Design the body of a single-use 96 deep-well plate, 20,000 a year, for freeze-dried doses at -20 to 42 °C. From the centre of its base: footprint 127.76 x 85.48 mm with a 2.41 mm flange; 12 x 8 wells at 9 mm, 2 mL each. Mixing sheaths 5.5 mm across, tapering to 2 mm over their last 4 mm, reach 40 mm down with 1 mm beside the shank. A 116 x 72 mm heater, machined to suit, rises to 6 mm. Four fingers, 3.5 wide and 2.8 high, reach 4 mm in from the long edges at x = ±55.

A 120 x 78 x 0.1 mm film with a polypropylene face, cut by 4 mm at the back left to mark A1, is heat-sealed on top under 630 N; its margin stays free, and stacked plates mustn't load it. Labels 51 x 25 and 77 x 15 mm need flat front and right walls. Robots squeeze the long walls with 20 N, 8 mm up.

The film's sealing face decides the material: medical polypropylene, which it welds to. Ninety-six deep wells at this volume mean injection moulding, in two halves without slides.

Square wells, 8.25 mm at the mouth and 41 mm deep, hold about 2.36 mL. With 0.5° of draft they leave 1.06 mm beside the shank at its lowest point. Each ends in a cone, bare outside for the heater.

Rims 0.6 mm above the deck take the seal and leave the film's margin free. Ribs tie the block to a 1.5 mm skirt and mostly stop 14 mm up, above the heater. Five on each long side run on to the flange to back the robot's grip, narrowing to clear the heater.

A 1.2 mm recess under the flange rests on the next plate's deck, so a flat, centred film carries nothing. The skirt's cut corner marks A1. Four notches, 4.4 x 3.2 mm, admit the fingers. Six pads between cones take the gates, clear of rims and heater.

The part in build123d (millimetres):

```python
"""Plate."""

from math import atan, degrees, radians, tan
from build123d import *

UPRIGHT = (Align.CENTER, Align.CENTER, Align.MIN)
DRAFT, FLANGE_DRAFT, NOTCH_DRAFT, RIM_DRAFT = 0.5, 1, 3, 10
LEAN = tan(radians(DRAFT))
LENGTH, WIDTH, CORNER_R = 127.76, 85.48, 2
FLANGE_H, FLANGE_T, ROOT_R = 2.41, 1.5, 0.7
RECESS_H = 1.2  # takes the deck of the plate below in a stack
LUG_X, LUG_Y, LUG_W = 44.5, 27.5, 0.8  # lugs in the recess centre the stack
LUG_LEAD = 0.3  # their lead-in, 0.6 with the deck's rounded edge
NOTCH_X, NOTCH_W, NOTCH_H = 55, 4.4, 3.2  # the back pair mirrors the front pair
HEIGHT, RIM_H = 44, 0.6
SKIRT_L, SKIRT_W, SKIRT_R = 124, 81.8, 2
DECK_T, EDGE_R = 1.2, 0.3
WALL, INNER_R = 1.5, 0.9  # the skirt's inside
KEY = 5  # cut corner that marks well A1
RIB_T, RIB_Z = 0.8, 14  # thickness and height of the free end; the same at the back and left
LONG_RIBS = 5  # on the long sides every second rib runs on down to the flange
RIB_FOOT, RIB_HEAD = 2, 6  # their reach from the middle of the wall: they narrow downward, clear of the heater
POCKET_R = 0.7  # corners of the pockets between the ribs
DECK_Z = HEIGHT - RIM_H
CEILING_Z = DECK_Z - DECK_T
COLUMNS, ROWS, PITCH = 12, 8, 9
MOUTH, WELL_R = 8.25, 0.8
LEAD_IN, LAND = 0.5, 0.5  # depth of the mouth's lead-in, and the sealing land that it leaves on a divider
WELL_DEPTH, WELL_WALL = 41, 0.9  # 2.2 mL stands 2.5 below the rim
CONE_ANGLE, FLAT_D = 35, 1.5  # half angle and flat floor
TIP_D, CONE_H = 2.5, 6.5  # the cone's outside
SADDLE_Z, SADDLE_T = 6.4, 1.6  # a round web under each divider blunts the groove between two cones
GATES_X, GATES_Y, GATE_PITCH = 3, 2, 4 * PITCH  # one gate under the middle of each 4 x 4 wells
GATE_PAD_D, GATE_PAD_H = 4.5, 1.3  # a flat high between four cones, where the sprue is cut off
CONE_SLOPE = tan(radians(CONE_ANGLE))
FLOOR_Z = HEIGHT - WELL_DEPTH
TIP_Z = FLOOR_Z - WELL_WALL
BLOCK_L = (COLUMNS - 1) * PITCH + MOUTH + 2 * WELL_WALL
BLOCK_W = (ROWS - 1) * PITCH + MOUTH + 2 * WELL_WALL
BLOCK_R = WELL_R + WELL_WALL


def wells():
    return GridLocations(PITCH, PITCH, COLUMNS, ROWS)


def gates():
    return GridLocations(GATE_PITCH, GATE_PITCH, GATES_X, GATES_Y)


def facing_down(z):
    return Plane(origin=(0, 0, z), x_dir=(1, 0, 0), z_dir=(0, 0, -1))


def well_room(depth=WELL_DEPTH):
    """The inside of one well, up to depth above its floor: a drafted square that runs out in a cone."""
    with BuildPart() as room:
        with BuildSketch(facing_down(HEIGHT)):
            RectangleRounded(MOUTH, MOUTH, WELL_R)
        extrude(amount=WELL_DEPTH, taper=DRAFT)
        with Locations((0, 0, FLOOR_Z)):
            Cone(FLAT_D / 2, FLAT_D / 2 + depth * CONE_SLOPE, depth, align=UPRIGHT, mode=Mode.INTERSECT)
    return room.part


def lead_in():
    """The flare at the mouth of one well."""
    flare = PITCH - LAND - MOUTH
    with BuildPart() as room:
        with BuildSketch(facing_down(HEIGHT)):
            RectangleRounded(MOUTH + flare, MOUTH + flare, WELL_R + flare / 2)
        extrude(amount=2 * LEAD_IN, taper=degrees(atan(flare / 2 / LEAD_IN)))
    return room.part


def well_block():
    """The solid block under the deck, its underside shaped into a bare cone for each well, for the heater."""
    with BuildPart() as block:
        with Locations((0, 0, TIP_Z + CONE_H)):
            Box(LENGTH, WIDTH, HEIGHT, align=UPRIGHT)
        with Locations((0, 0, TIP_Z)), wells():
            Cone(TIP_D / 2, TIP_D / 2 + CONE_H * CONE_SLOPE, CONE_H, rotation=(0, 0, 45), align=UPRIGHT)
        for columns, rows, across in (COLUMNS - 1, ROWS, (0, 90, 90)), (COLUMNS, ROWS - 1, (90, 0, 0)):
            with Locations((0, 0, SADDLE_Z + PITCH / 2)), GridLocations(PITCH, PITCH, columns, rows):
                Cylinder(PITCH / 2, SADDLE_T, rotation=across)
        with BuildSketch(facing_down(TIP_Z + CONE_H)), gates():
            Circle(GATE_PAD_D / 2)
        extrude(amount=GATE_PAD_H)
        with BuildSketch(facing_down(DECK_Z)):
            RectangleRounded(BLOCK_L, BLOCK_W, BLOCK_R)
        extrude(amount=DECK_Z, taper=DRAFT, mode=Mode.INTERSECT)
    return block.part


def skirt_outline(inset=0, radius=SKIRT_R):
    """The skirt at the base, with its cut corner at the back left."""
    with BuildSketch() as outline:
        Rectangle(SKIRT_L, SKIRT_W)
        chamfer(outline.vertices().group_by(Axis.X)[0].sort_by(Axis.Y)[-1], KEY)
        offset(amount=-inset, kind=Kind.INTERSECTION)
        fillet(outline.vertices(), radius)
    return outline.sketch


def notch_room():
    """The four notches, open downward, through flange and skirt."""
    with BuildPart() as room:
        with BuildSketch():
            with GridLocations(2 * NOTCH_X, WIDTH, 2, 2):
                Rectangle(NOTCH_W, 2 * NOTCH_W)
        extrude(amount=NOTCH_H, taper=NOTCH_DRAFT)
        fillet(room.edges().group_by(Axis.Z)[-1].filter_by(Axis.Y), EDGE_R)
    return room.part


def recess_room():
    """The stacking recess inside the flange. Eight lugs reach in to the outline of the skirt."""
    with BuildPart() as room:
        with BuildSketch():
            RectangleRounded(LENGTH - 2 * FLANGE_T, WIDTH - 2 * FLANGE_T, INNER_R)
        extrude(amount=RECESS_H, taper=FLANGE_DRAFT)
        fillet(room.edges().group_by(Axis.Z)[-1], EDGE_R)
        with BuildSketch(facing_down(RECESS_H)):
            with GridLocations(2 * LUG_X, SKIRT_W + FLANGE_T, 2, 2):
                Rectangle(LUG_W, FLANGE_T)
            with GridLocations(SKIRT_L + FLANGE_T, 2 * LUG_Y, 2, 2):
                Rectangle(FLANGE_T, LUG_W)
        extrude(amount=RECESS_H, taper=FLANGE_DRAFT, mode=Mode.SUBTRACT)
        with BuildSketch():
            RectangleRounded(SKIRT_L + 2 * LUG_LEAD, SKIRT_W + 2 * LUG_LEAD, SKIRT_R)
        extrude(amount=2 * LUG_LEAD, taper=45)
    return room.part


def rib_pockets():
    """The pockets between well block and skirt. They leave a rib in line with each divider."""
    skirt_inset, block_inset = RIB_Z * LEAN, (DECK_Z - RIB_Z) * LEAN
    with BuildPart() as pockets:
        with BuildSketch(Plane.XY.offset(RIB_Z)) as gap:
            add(skirt_outline(WALL + skirt_inset, INNER_R - skirt_inset))
            RectangleRounded(BLOCK_L - 2 * block_inset, BLOCK_W - 2 * block_inset, BLOCK_R - block_inset, mode=Mode.SUBTRACT)
            rounded = gap.vertices()
            with GridLocations(PITCH, 0, COLUMNS - 1, 1):
                Rectangle(RIB_T, WIDTH, mode=Mode.SUBTRACT)
            with GridLocations(0, PITCH, 1, ROWS - 1):
                Rectangle(LENGTH, RIB_T, mode=Mode.SUBTRACT)
            fillet([corner for corner in gap.vertices() if corner not in rounded], POCKET_R)
        extrude(amount=CEILING_Z - RIB_Z, taper=DRAFT)
        fillet(pockets.edges().group_by(Axis.Z)[-1], EDGE_R)
    return pockets.part


def long_rib():
    """The lower part of a long rib, in the back wall."""
    with BuildPart() as rib:
        for z, width in (RIB_Z, RIB_HEAD), (FLANGE_H, RIB_FOOT):
            with BuildSketch(Plane.XY.offset(z)), Locations((0, (SKIRT_W - WALL - width) / 2)):
                Rectangle(RIB_T - 2 * (RIB_Z - z) * LEAN, width)
        loft(ruled=True)
    return rib.part


with BuildPart() as plate:
    # flange and skirt
    with BuildSketch():
        RectangleRounded(LENGTH, WIDTH, CORNER_R)
    extrude(amount=FLANGE_H, taper=FLANGE_DRAFT)
    fillet(plate.edges().group_by(Axis.Z)[-1], EDGE_R)
    extrude(skirt_outline(), amount=DECK_Z, taper=DRAFT)
    fillet(plate.edges().group_by(Axis.Z)[-1], EDGE_R)
    fillet(plate.faces().filter_by(Plane.XY).sort_by(Axis.Z)[1].inner_wires()[0].edges(), ROOT_R)

    # open underside, stacking recess and notches
    extrude(skirt_outline(WALL, INNER_R), amount=RIB_Z, taper=DRAFT, mode=Mode.SUBTRACT)
    add(recess_room(), mode=Mode.SUBTRACT)
    add(notch_room(), mode=Mode.SUBTRACT)

    # well block, tied to the skirt by ribs
    add(well_block())
    add(rib_pockets(), mode=Mode.SUBTRACT)
    with GridLocations(2 * PITCH, 0, LONG_RIBS, 1), PolarLocations(0, 2):
        add(long_rib())

    # raised sealing rims and wells
    with BuildSketch(Plane.XY.offset(DECK_Z)):
        RectangleRounded(BLOCK_L, BLOCK_W, BLOCK_R)
    extrude(amount=RIM_H, taper=RIM_DRAFT)
    with wells():
        add(well_room() + lead_in(), mode=Mode.SUBTRACT)

result = plate.part
```
